Five of these in each machine, 2,000 a year, join the vibrating base of a plate compactor to the rubber mounts that carry its deck. Measured from the foot of the base's vertical side wall at ground level, the mount's end face is centred 51 mm out and 140 mm up, looks back toward the wall and 15° downward, is 50 mm across and has an M12 thread 14 mm deep, while the wall itself may end only 95 mm up. The mount, 40 mm long, brings up to 300 N along its face, and the base shakes at 90 Hz with some 35 g in wet grit. A separate gusset of 8 mm plate stands in the middle of the part's bend, welded to it and to the wall; it rises 15 mm above the foot at the wall and 31 mm at the upright.

The mount sits higher than the wall, so the arm has to start low and turn up. One strip of S235 does it, 36 by 10 mm, laser-cut and bent once, then welded to the wall by its end and to the gusset in its bend.

The foot lies between 70 and 80 mm up, below the wall's lowest top edge, and reaches 70 mm out. There the strip turns through 105° with an inside radius of 13 mm, which gives the upright the mount's 15° lean. A 13.5 mm hole takes an M12 screw from the inner side; the strip runs 22 mm past it, and the width leaves 4 mm beside a 28 mm washer.

With 300 N along the mount's face at the middle of the rubber, the force passes 86 mm from the root, which carries 26 N m. The strip's section modulus is 600 mm³, so alone it would see 43 MPa. The arm's own 0.4 kg at 35 g adds about 10, and 53 is too much for a weld that is shaken all day. The gusset's 8 by 15 mm at the wall raises the modulus to 1,140 mm³ and brings the peak down to a modest 28 MPa; the arm must not run without it.

The model, in FreeCAD:

```python
"""Bracket. z = 0 is the ground and y = 0 the machine's middle; the wall's outer face is at y = -125, and the arm reaches out toward -y."""

from math import cos, radians, sin, tan
import FreeCAD as App
import Part
from FreeCAD import Vector


def polar(start, length, angle):
    return start[0] + length * cos(radians(angle)), start[1] + length * sin(radians(angle))


def nearest_edge(shape, point):
    return min(shape.Edges, key=lambda edge: edge.CenterOfMass.distanceToPoint(point))


WALL_Y = 125
DECK_W = 410
DECK_Z = 207
DECK_T = 5
FLARE = 15
BASE_DROP = 57
CLEAR_12 = 13.5
SKIRT = Vector(0, -DECK_W / 2, DECK_Z)
SKIRT_UP = Vector(0, sin(radians(FLARE)), cos(radians(FLARE)))
SKIRT_OUT = Vector(0, -cos(radians(FLARE)), sin(radians(FLARE)))
BASE_ISOLATOR = (50, 40)
BRACKET_W, BRACKET_T, BRACKET_R, BRACKET_Z, BRACKET_OVER = 36, 10, 13, 70, 22
BRACKET_FACE = SKIRT - SKIRT_UP * BASE_DROP - SKIRT_OUT * (DECK_T + BASE_ISOLATOR[1])
BRACKET_EYE = (BRACKET_FACE.y, BRACKET_FACE.z)
BRACKET_LINE = [
    (-WALL_Y, BRACKET_Z),
    (BRACKET_EYE[0] - (BRACKET_EYE[1] - BRACKET_Z) * tan(radians(FLARE)), BRACKET_Z),
    polar(BRACKET_EYE, BRACKET_OVER, 90 - FLARE),
]

# Inner side of the bent plate, one thickness in from the line
outer_bend = BRACKET_LINE[1]
inner_bend = (
    outer_bend[0] + BRACKET_T / tan(radians((90 - FLARE) / 2)),
    BRACKET_Z + BRACKET_T,
)
inner_line = [
    polar(BRACKET_LINE[2], BRACKET_T, -FLARE),
    inner_bend,
    (-WALL_Y, BRACKET_Z + BRACKET_T),
]

points = [Vector(-BRACKET_W / 2, y, z) for y, z in BRACKET_LINE + inner_line]
profile = Part.Face(Part.makePolygon(points + [points[0]]))
bracket = profile.extrude(Vector(BRACKET_W, 0, 0))
bracket = bracket.makeFillet(
    BRACKET_R + BRACKET_T, [nearest_edge(bracket, Vector(0, *outer_bend))]
)
bracket = bracket.makeFillet(BRACKET_R, [nearest_edge(bracket, Vector(0, *inner_bend))])
bolt_hole = Part.makeCylinder(CLEAR_12 / 2, BRACKET_T, BRACKET_FACE, SKIRT_OUT * -1)

result = bracket.cut(bolt_hole)
Part.show(result)
```
